All the water of a pool cleaner passes through this hollow part, on which its body tilts 30° each way. Datum: the tilt axis; stations run forward from the cleaner's centre, in mm.

- Below, at station 15, a sealing bead of radius 26.5 to 27.4 wipes a 57 mm cylinder. The inlet must stay inside it.
- Stop walls: 19.1 to each side, 17 to 31.5 below the axis, stations 48 to 57.
- Front bearing: 12.3 bore, stations 70.6 to 79.5; 100 N upward.
- Rear plug: 52.4 across at station −4.5, 52.8 at −22.5. Two 0.6 mm barbs catch at −19, 38° either side of the top.
- An ASA tube, 47 across, rises forward at 40° from station 16 on the axis. Its end, 17.5 along, is joined here watertight. There it widens into a lid that covers the whole sloping cut, 57 wide, with a hood that laps 8 mm over this part's outside above the axis.
- A 5 mm rudder pin moves on a 23 mm arc about an upright axis at station −39.5. Its tip is 20.5 below the tilt axis.
- Chlorinated water; 40,000 a year.

ASA is chosen because the tube is ASA too, and solvent cement then gives a watertight seam. The part is injection moulded in one piece: two mould halves form the outside, and slides the bore, mouth and front journal.

The drum is 57 mm across with walls of 2.1 to 2.8 mm, cut off at a slope where the tube joins. Its mouth is 32 mm wide. At 30° the mouth's edge reaches 25.8 mm from the seal's centre, 0.7 mm inside the bead.

A 3 mm keel runs forward to the 12 mm journal and cradles the tube. It is about 20 mm deep at station 60, where 100 N × 15 mm over 200 mm³ gives 7.5 MPa. Flanges brace it sideways. Under the keel a striker has faces sloped by 30°, so they meet the stop walls flat.

At the rear a fork 6.1 mm wide at its neck moves the rudder's pin. It flares above and below the neck, so the tilted fork doesn't jam. Two windows take the plug's barbs.

The part in CadQuery (millimetres):

```python
"""Barrel. Tilts with its mouth inside the sealing bead. Its keel cradles the tube and carries the front journal; the striker under it stops the tilt. The tilt axis lies at z = 52, and y is the station."""

import math
import cadquery as cq

WALL = 2.5
PLAY = 0.15  # a side, in running fits
AXIS_Z = 52  # the tilt axis runs fore and aft at this height
TILT_RANGE = 30
PIPE_Y, PIPE_SLOPE = 16, 40  # where the pipe leaves the tilt axis, and its angle to the floor
THROAT_Y = 15
MOUTH_R = 16
BARREL_R, BARREL_REAR, BARREL_FRONT = 28.5, -22.5, 46
NOSE_Y = 70
NOSE_L = 12
JOURNAL_R = 6
PLUG_Y = -12.5
PLUG_R = 26.2
PLUG_END = -4.5
BARB_Y = -19
BARB_W = 4
BARB_TURN = 38
KEEL_T, KEEL_FRONT, JOURNAL_FROM = 3, 56, 61  # the keel carries the front journal and stops the tilt
STRIKER_R = 29.7
STRIKER_W = 10
STRIKER_T = 3.8
STOP_Z = 35
PIN_R = 2.5
SEAT = 20
CHAMBER_R = 21
CHAMBER_DRAFT = 0.62
CEMENT = 0.04
ACROSS = cq.Plane((0, 0, AXIS_Z), (1, 0, 0), (0, 1, 0))  # its z is the tilt axis, its y points down
PIPE = cq.Location((0, PIPE_Y, AXIS_Z), (1, 0, 0), PIPE_SLOPE - 90)  # its z runs up the pipe


def tan(degrees):
    return math.tan(math.radians(degrees))


def across(half):
    """The points of a right half, with those of the left half before them."""
    return [(-u, v) for u, v in half[::-1] if u] + list(half)


def inset(corners, by):
    """The corners of a polygon whose sides have moved inward."""
    points = [cq.Vector(u, v) for u, v in corners]
    hand = math.copysign(1, sum(a.cross(b).z for a, b in zip(points, points[1:] + points[:1])))
    moved = []
    for k, p in enumerate(points):
        a, b = (p - points[k - 1]).normalized(), (points[(k + 1) % len(points)] - p).normalized()
        q = p + cq.Vector(-a.y - b.y, a.x + b.x) * (hand * by / (1 + a.dot(b)))
        moved.append((q.x, q.y))
    return moved


def tapered(corners, start, end, draft, plane):
    """A prism whose sides lean in from start to end by the draft."""
    return (
        cq.Workplane(plane)
        .workplane(offset=start)
        .polyline(corners)
        .close()
        .workplane(offset=end - start)
        .polyline(inset(corners, abs(end - start) * tan(draft)))
        .close()
        .loft(ruled=True)
    )


def turned(profile):
    """The solid of a profile of (radius, station) about the tilt axis."""
    return cq.Workplane("XY", origin=(0, 0, AXIS_Z)).polyline(profile).close().revolve(360, (0, 0, 0), (0, 1, 0))


def plug_at(y):
    """The radius of the barrel's bore, which the rear plug fills."""
    return PLUG_R + (PLUG_END - y) * tan(0.6)


def below_lid():
    """All that lies under the tube's sloping lid."""
    ridge = SEAT - WALL
    eaves = ridge - 50 * tan(0.7)
    section = [(0, ridge), (50, eaves), (50, -90), (-50, -90), (-50, eaves)]
    return cq.Workplane("XZ", origin=(0, 90, 0)).polyline(section).close().extrude(180).val().moved(PIPE)


def drum():
    """The barrel's outside, before its front is cut to the slope."""
    plan = [(-40, BARREL_REAR), (40, BARREL_REAR), (40, BARREL_FRONT - 0.3), (0, BARREL_FRONT + 0.5), (-40, BARREL_FRONT - 0.3)]
    return (
        cq.Workplane(ACROSS)
        .workplane(offset=BARREL_REAR - 1)
        .circle(BARREL_R)
        .extrude(BARREL_FRONT - BARREL_REAR + 3)
        .intersect(cq.Workplane("XY").polyline(plan).close().extrude(90))
    )


def barrel_room():
    """The barrel's bore, with the fork that steers the rudder."""
    neck, flare, front = PIN_R / math.cos(math.radians(TILT_RANGE)) + 0.15, 3 * tan(TILT_RANGE + 3), BARREL_FRONT - WALL
    fork = tapered(
        across([(neck + flare, BARREL_R - 4.2), (neck, BARREL_R - 1.2), (neck + flare, BARREL_R + 1.8)]),
        PLUG_Y - 0.5, BARREL_REAR, -0.55, ACROSS,
    )
    bore = turned([
        (0, BARREL_REAR),
        (plug_at(BARREL_REAR) + 0.4, BARREL_REAR),
        (plug_at(BARREL_REAR + 0.8), BARREL_REAR + 0.8),
        (plug_at(front), front),
        (0, front),
    ])
    return bore.union(fork)


def bore_at(along):
    """The tube's radius inside."""
    return CHAMBER_R + (along - SEAT) * tan(CHAMBER_DRAFT)


end, low, root = NOSE_Y + NOSE_L - WALL - 2 * PLAY, AXIS_Z - STRIKER_R, BARREL_FRONT - 1

cradle = [
    (PIPE * cq.Location((0, bore_at(at) + WALL + CEMENT, at))).toTuple()[0][1:]
    for at in (SEAT + 28, SEAT + 3)
]
stop, chin = (KEEL_FRONT - 0.5, STOP_Z + 0.5), (cradle[0][0], AXIS_Z - 9)
keel = (
    cq.Workplane("YZ", origin=(-KEEL_T / 2, 0, 0))
    .polyline([
        (root, low + 1), (KEEL_FRONT - 0.5, low + 1), stop, chin,
        *cradle, (cradle[1][0], AXIS_Z - 11), (root, AXIS_Z - 11),
    ])
    .close()
    .extrude(KEEL_T)
    .edges(cq.selectors.NearestToPointSelector((0, *stop)))
    .fillet(3)
    .edges(cq.selectors.NearestToPointSelector((0, *chin)))
    .fillet(4)
)

striker_plan = [
    (-10, root), (0, root - 0.2), (10, root),
    (10, KEEL_FRONT - 0.1), (0, KEEL_FRONT + 0.1), (-10, KEEL_FRONT - 0.1),
]
striker = (
    cq.Workplane("XZ", origin=(0, KEEL_FRONT + 1, 0))
    .polyline(across([
        (0, low - 0.1),
        (STRIKER_W / 2, low),
        (STRIKER_W / 2 + STRIKER_T * tan(TILT_RANGE), low + STRIKER_T),
        (0, low + STRIKER_T + 0.15),
    ]))
    .close()
    .extrude(KEEL_FRONT - root + 2)
    .intersect(cq.Workplane("XY").polyline(striker_plan).close().extrude(40))
)

# braces the keel sideways
flange = [
    (root, AXIS_Z - 11), (root + 3, AXIS_Z - 11),
    (JOURNAL_FROM + 1, AXIS_Z + 1.5), (JOURNAL_FROM + 4, AXIS_Z + 1.5), (JOURNAL_FROM + 4, AXIS_Z),
    (root + 4, AXIS_Z - 13.8), (root, AXIS_Z - 13.8),
]
flange_plan = across([(9, root - 1), (9, JOURNAL_FROM - 5), (JOURNAL_R - 0.8, JOURNAL_FROM + 4.5)])
braces = (
    tapered(flange, 0, 10, 0.7, "YZ")
    .intersect(cq.Workplane("XY").polyline(flange_plan).close().extrude(90))
    .mirror("YZ", union=True)
)

journal = turned([(0, JOURNAL_FROM - 0.5), (JOURNAL_R, JOURNAL_FROM), (JOURNAL_R, end - 0.6), (JOURNAL_R - 0.6, end), (0, end)])
core_end = JOURNAL_FROM + 2
journal_core = turned([(0, end), (JOURNAL_R - 2.4, end), (JOURNAL_R - 2.4 - (end - core_end) * tan(0.6), core_end), (0, core_end)])

# for the rear plug's barbs; clear of the sealing bead's track
spread = 2 * 20 * tan(0.6)
barbs = (
    cq.Workplane("YZ", origin=(10, BARB_Y + 1.3, AXIS_Z + (PLUG_R + 0.4) * math.cos(math.radians(BARB_TURN))))
    .rect(3, BARB_W)
    .workplane(offset=20)
    .rect(3 + spread, BARB_W + spread)
    .loft(ruled=True)
    .mirror("YZ", union=True)
)

mouth_low, mouth_top = AXIS_Z - BARREL_R - 1, AXIS_Z - 15
mouth = (
    cq.Workplane("XZ", origin=(0, THROAT_Y, 0))
    .polyline([
        (0, mouth_low),
        (MOUTH_R + 0.15, mouth_low),
        (MOUTH_R + 0.15 - (mouth_top - mouth_low) * tan(1), mouth_top),
        (0, mouth_top),
    ])
    .close()
    .revolve(360, (0, 0, 0), (0, 1, 0))
)

barrel = (
    drum()
    .intersect(below_lid())
    .union(keel)
    .union(striker)
    .union(braces)
    .union(journal)
    .cut(journal_core)
    .cut(barrel_room())
    .cut(barbs)
    .cut(mouth)
)

result = barrel
```
